We need the cross wall behind the drive wheels of a pallet robot; one each, 60 a year. Heights are above the ground, x is from the middle, and y points to the robot's near end.

It stands on a 6 mm floor plate (top at 42) between side walls with inner faces at x = ±369. An 8 mm top frame lies at 279, with M4 screws at |x| = 180, 248 and 316, 22 mm beyond the wall's inner face. A removable deck bearer, 32 mm wide, rests on the wall's top edge at x = 0, also at 279. Behind it, two 6 mm shelves have their tops at 145.

Two swing arms pass through at |x| 282 to 307, height 55 to 108, and move 1.3 mm up and down. Their pivot lugs are welded to the inner face; each pivot pushes up with 3.0 kN, 26 mm from it.

Cable looms follow both side walls just under the top frame. A drive's supply cable runs along the wall's outer face at height 254, tied at x = -100, 0 and 100, and crosses at x = 238, height 240. The battery's charging lead crosses at x = 0, height 110.

The wall ties floor, sides, shelves and top frame together, and takes the pivots' load close to where it arises. It is laser-cut and folded from 4 mm S235, then welded in and powder coated with the frame.

Tabs at the foot and sides, and slots for the shelves, set its position before welding. Two flanges 34 mm deep are folded outward at the top, which gives the top frame a seat and stiffens the edge. Their M4 holes are tapped after welding, when the frame has its final shape.

Each arm gets a window 30 mm wide, from 50 to 113 mm high. That leaves 2 and 3 mm at its sides and more than 3 mm above and below through its swing.

The upper corners are notched 36 mm in from the side walls, down to 232 mm, for the looms. A 24 mm hole takes a grommet for the supply cable, and a 120 × 70 mm window passes the charging lead.

The model, in CadQuery:

```python
"""Rear bulkhead."""

import math
import cadquery as cq

DECK_Z = 290
DECK_T = 3
FLOOR_Z = 42
FLOOR_T = 6
WALL_T = 4
BAY_T = 12
TOP_T = 8
CORE_X = 373
BAY_Y = 266
WELL_X = 160
FRAME_TOP = DECK_Z - DECK_T - TOP_T
TAB_W = 30
TAB_PLAY = 0.3
FOOT_TAB = 220
WALL_TAB_Z = 190
BAY_TABS = (190, 335)
TOP_SCREWS = [(x, 288) for x in (180, 248, 316)]
BEARER_W = 32
CROSS_Z, CROSS_TIES, GROMMET_AT = 254, (-100, 0, 100), (238, 240)  # the supply cable's ties and grommet
ARM_X = 282
ARM_T = 25
LUG_GAP = 2
TAIL_Z = (66, 108)
BELLY_Z = 50
FRONT_CASTOR_HEIGHT = 133
BAY_Z, REAR_BAY_T = FRONT_CASTOR_HEIGHT + BAY_T, 6

INNER_X = CORE_X - WALL_T
NOTCH_X = INNER_X - 36
NOTCH_Z = 232
FLANGE_W = 34
BEND_R = WALL_T  # inside the bend

BULKHEAD_FACE = cq.Plane.named("XZ", (0, BAY_Y, 0))


def both_sides(half):
    return half + [(-x, y) for x, y in half[::-1]]


def windows(centres, width, height, r=8):
    """Cutters for openings of one size, their corners rounded by r."""
    return (
        cq.Workplane(BULKHEAD_FACE)
        .pushPoints(centres)
        .rect(width, height)
        .extrude(-WALL_T)
        .edges("|Y")
        .fillet(r)
    )


def flange():
    """The right top flange with its bend."""
    outer = BEND_R + WALL_T
    y, z = BAY_Y + outer, FRAME_TOP - outer  # centre of the bend
    c = math.sqrt(0.5)
    return (
        cq.Workplane("YZ", origin=(WELL_X, 0, 0))
        .moveTo(BAY_Y, z)
        .threePointArc((y - outer * c, z + outer * c), (y, FRAME_TOP))
        .lineTo(BAY_Y + FLANGE_W, FRAME_TOP)
        .lineTo(BAY_Y + FLANGE_W, FRAME_TOP - WALL_T)
        .lineTo(y, FRAME_TOP - WALL_T)
        .threePointArc((y - BEND_R * c, z + BEND_R * c), (BAY_Y + WALL_T, z))
        .close()
        .extrude(NOTCH_X - WELL_X)
    )


bend_z = FRAME_TOP - BEND_R - WALL_T
outline = both_sides([(INNER_X, FLOOR_Z), (INNER_X, NOTCH_Z), (NOTCH_X, NOTCH_Z), (NOTCH_X, bend_z), (WELL_X, bend_z), (WELL_X, FRAME_TOP - 12),
                      (BEARER_W / 2, FRAME_TOP - 12), (BEARER_W / 2, FRAME_TOP)])
right_flange = flange()

wall = (
    cq.Workplane(BULKHEAD_FACE)
    .polyline(outline)
    .close()
    .extrude(-WALL_T)
    .union(right_flange)
    .union(right_flange.mirror("YZ"))
    # tabs into the floor and the side walls
    .pushPoints(both_sides([(FOOT_TAB, FLOOR_Z - FLOOR_T / 2)]))
    .rect(TAB_W, FLOOR_T)
    .extrude(-WALL_T)
    .pushPoints(both_sides([(CORE_X - WALL_T / 2, WALL_TAB_Z)]))
    .rect(WALL_T, TAB_W)
    .extrude(-WALL_T)
)

# slots for the bay's tabs
slots = (
    cq.Workplane(BULKHEAD_FACE)
    .pushPoints(both_sides([(x, BAY_Z - REAR_BAY_T / 2) for x in BAY_TABS]))
    .rect(TAB_W + TAB_PLAY, REAR_BAY_T + TAB_PLAY)
    .extrude(-WALL_T)
)
top_screws = (
    cq.Workplane("XY", origin=(0, 0, FRAME_TOP))
    .pushPoints(both_sides(TOP_SCREWS))
    .circle(4 / 2)
    .extrude(-WALL_T)
)
grommet = cq.Workplane(BULKHEAD_FACE).moveTo(*GROMMET_AT).circle(24 / 2).extrude(-WALL_T)

arm_in, arm_out = ARM_X - LUG_GAP, ARM_X + ARM_T + 3
arm_top = TAIL_Z[1] + 5

result = (
    wall.cut(slots)
    .cut(windows([(0, 110)], 120, 70))
    .cut(windows([(x, CROSS_Z + v) for x in CROSS_TIES for v in (-6, 6)], 8, 4, 1))
    .cut(top_screws)  # tapped after welding
    .cut(grommet)
    .cut(windows(both_sides([((arm_in + arm_out) / 2, (BELLY_Z + arm_top) / 2)]), arm_out - arm_in, arm_top - BELLY_Z, 2))  # for the arms
)
```
